The television stands on this board: up to 300 N. It is the most visible surface of the stand.

Take x from the middle and y forward from the rear edge. Its ends and front finish flush with the shelf below, at x ±585 and y 380. It rests on:

- the back panel, 18 thick, along the whole rear edge. Cam bolts rise from it at x ±160 and ±512, and 8 mm dowels at x ±192 and ±480, all at y 9;
- two dividers, 18 thick, centred at x ±285, from y 18 to 258. Cam bolts rise at y 82 and 194, and dowels at y 50 and 226.

The bolts have a 6.3 mm wood thread 11 long; the dowels stand up 12. No fixing may show from above. It is used in a dry living room and gets dusted and wiped. We build 5,000 a year.

Everything that holds this board enters from below, so its thickness must cover the fixings and carry the television, both between the dividers and on the ends, which reach 291 past them.

MDF of 18 mm does both. The bolt pilots are 5 mm and 12 deep, leaving 6; the dowel bores are 12.5 deep, leaving 5.5. If all 300 N stood midway between the dividers, 552 apart, and the back gave no help, the board would bend 1.9 mm (E = 3000 MPa). The feet of a wide television stand outside the dividers: with 150 N at each of x ±500, the board would sink about 4 mm there on the same terms. The bending stress is then about 1.5 MPa, and MDF bears some 20.

The sheet comes faced with gloss foil, so nothing needs painting. It lies good face down on the CNC router, and all sixteen holes are bored in one set-up.

The panel is cut 1168 x 379. Bands of 1 mm on the front and both ends bring it flush with the shelf; the rear edge stays plain.

CAD program (FreeCAD, mm):

```python
"""Top. The origin is the middle of the board and y runs to the rear: the brief's y is 190 - y here. The underside is at z = -9."""

import FreeCAD as App
import Part
from FreeCAD import Vector

WIDTH, DEPTH = 1170, 380
BOARD = 18
BAND = 1
DIVIDER_X, DIVIDER_D = 285, 240
PITCH = 32  # System 32
BOLT_THREAD_L = 11
BOLT_PILOT = 5
DOWEL_D = 8
DOWEL_IN_FACE = 12
DOWEL_ROOM = 0.5
TIP_ROOM = 1  # beyond the bolt's tip
DIVIDER_CAM_INSET = 64
BACK_CAMS_X = (-512, -160, 160, 512)
DIVIDER_Y = DEPTH / 2 - BOARD - DIVIDER_D / 2
BACK_Y = DEPTH / 2 - BOARD / 2
BOTH = (-1, 1)


def pair(middle, length, inset):
    """Two places on an edge, each `inset` from its end."""
    return [middle + s * (length / 2 - inset) for s in BOTH]


DIVIDER_BOLTS = [(s * DIVIDER_X, y) for s in BOTH for y in pair(DIVIDER_Y, DIVIDER_D, DIVIDER_CAM_INSET)]
BACK_BOLTS = [(x, BACK_Y) for x in BACK_CAMS_X]
TOP_BOLTS = DIVIDER_BOLTS + BACK_BOLTS
DIVIDER_DOWELS = [(s * DIVIDER_X, y) for s in BOTH for y in pair(DIVIDER_Y, DIVIDER_D, PITCH)]
BACK_DOWELS = [(s * x, BACK_Y) for s in BOTH for x in (BACK_CAMS_X[-2] + PITCH, BACK_CAMS_X[-1] - PITCH)]
TOP_DOWELS = DIVIDER_DOWELS + BACK_DOWELS

underside = -BOARD / 2

# The board is trimmed for bands at the front and both ends
top = Part.makeBox(
    WIDTH - 2 * BAND,
    DEPTH - BAND,
    BOARD,
    Vector(-WIDTH / 2 + BAND, -DEPTH / 2 + BAND, underside),
)
holes = [
    Part.makeCylinder(BOLT_PILOT / 2, BOLT_THREAD_L + TIP_ROOM, Vector(x, y, underside))
    for x, y in TOP_BOLTS
]
holes += [
    Part.makeCylinder(DOWEL_D / 2, DOWEL_IN_FACE + DOWEL_ROOM, Vector(x, y, underside))
    for x, y in TOP_DOWELS
]
top = top.cut(holes)

result = top
Part.show(result)
```
